- Fixed nut in a small winch. A steel screw on the drum's end turns in it and shifts the drum by one rope pitch a turn.
- Screw: trapezoidal, right-handed, 36 mm outside, 33 mm root, pitch 2.5, flanks 30°. The thread is 27 mm long.
- Holder: a plate 8 mm thick with a 44.3 mm hole and four M4 threads on a radius of 27, opening on the face away from the drum. That face is the datum.
- Over 7.1 turns drum and screw together move 17.7 mm forward, through the nut. Its thread lies from 25 behind to 2 in front of the datum at first, and from 7 behind to 20 in front at last.
- The drum's flange comes within 13 mm behind the datum.
- The drum's shaft fixes the screw's axis; the nut must not fight it.
- Up to 50 rpm, light axial load, 120 a year.

The screw is steel and turns slowly under a light load, so phosphor bronze suits the nut. It is turned from hollow bar, with thread and spigot cut in one chucking so that they run true to each other.

The nut is 13 mm long: a 4 mm flange in front of the plate and 9 mm through it. That stays 4 mm clear of the drum's flange, and about 11 mm of the screw lies inside it at both ends of the travel.

The shaft already fixes the axis, so the nut has to float until it is tightened. Its spigot is 44 mm in a 44.3 mm hole, and the M4 screws pass through 4.5 mm holes. It finds its place on the screw, and then it is clamped. The thread's root is 36.5 mm, clear of the screw's crest by 0.25 mm.

The 64 mm flange leaves 2.7 mm of metal outside the screw holes. Both ends of the bore are chamfered by 2 mm.

The model, in FreeCAD:

```python
"""Traverse nut. It has play in its plate, and finds its place on the screw before it is tightened."""

import math
import FreeCAD as App
import Part
from FreeCAD import Vector

CLEAR = {2: 2.4, 3: 3.4, 4: 4.5, 5: 5.5, 6: 6.6, 8: 9}
LEAD_IN = 0.5
PLATE = 8
NUT_PLATE_X = 45
ROPE_PITCH = 2.5
DRUM_END = 18
DRUM_CAP_T = 4
TRAVERSE_D = 36
NUT_D, NUT_L, NUT_FLANGE, NUT_SCREW_R = 44, 13, 4, 27


def circle(r, count, first=0):
    return [(r * math.cos(math.radians(first + 360 * k / count)), r * math.sin(math.radians(first + 360 * k / count))) for k in range(count)]


def drilled(piece, spots, d, depth):
    """Holes into a face that looks up."""
    return piece.cut([Part.makeCylinder(d / 2, depth, Vector(x, y, z - depth)) for x, y, z in spots])


def chamfered(points):
    """The corners of a closed outline; a third number chamfers that corner."""
    out = []
    for before, here, after in zip(points[-1:] + points[:-1], points, points[1:] + points[:1]):
        if len(here) == 2:
            out.append(here)
            continue
        for other in (before, after):
            step = here[2] / math.dist(here[:2], other[:2])
            out.append((here[0] + (other[0] - here[0]) * step, here[1] + (other[1] - here[1]) * step))
    return out


def radii(profile):
    return chamfered([(d / 2, *rest) for d, *rest in profile])


def half_section(profile):
    """The outline of a turned piece from its diameters and heights."""
    points = [Vector(r, 0, z) for r, z in radii(profile)]
    return Part.makePolygon(points + points[:1])


def helical_groove(piece, root_d, mouth_d, root_w, angle, lead, start, turns):
    """Takes a right-handed groove of that flank angle off the piece, turn by turn; it starts on the x axis."""
    mouth_w = root_w + abs(mouth_d - root_d) * math.tan(math.radians(angle / 2))
    path = Part.Wire(Part.makeHelix(lead, lead, root_d / 2))
    section = half_section([(root_d, -root_w / 2), (mouth_d, -mouth_w / 2), (mouth_d, mouth_w / 2), (root_d, root_w / 2)])
    turn = path.makePipeShell([section], True, True)
    for half in (0, 1):
        piece = piece.cut([turn.translated(Vector(0, 0, start + k * lead)) for k in range(half, turns, 2)])
    return piece


TRAVERSE_START = DRUM_CAP_T + 3
NUT_FACE = NUT_PLATE_X + PLATE
NUT_GROOVE = {"root_d": TRAVERSE_D + 0.5, "root_w": 0.9, "angle": 30, "lead": ROPE_PITCH}
NUT_START = (DRUM_END + TRAVERSE_START + ROPE_PITCH / 2 - NUT_FACE) % ROPE_PITCH - 5 * ROPE_PITCH
TRAVERSE_NUT = [(TRAVERSE_D - 2.5, NUT_FLANGE - NUT_L, 2), (NUT_D, NUT_FLANGE - NUT_L, LEAD_IN), (NUT_D, 0), (64, 0), (64, NUT_FLANGE, LEAD_IN), (TRAVERSE_D - 2.5, NUT_FLANGE, 2)]

nut = Part.Face(half_section(TRAVERSE_NUT)).revolve(Vector(0, 0, 0), Vector(0, 0, 1), 360)
nut = helical_groove(nut, mouth_d=TRAVERSE_D - 2.9, start=NUT_START, turns=8, **NUT_GROOVE)
nut = drilled(nut, [(x, y, NUT_FLANGE) for x, y in circle(NUT_SCREW_R, 4)], CLEAR[4], NUT_FLANGE)

result = nut
Part.show(result)
```
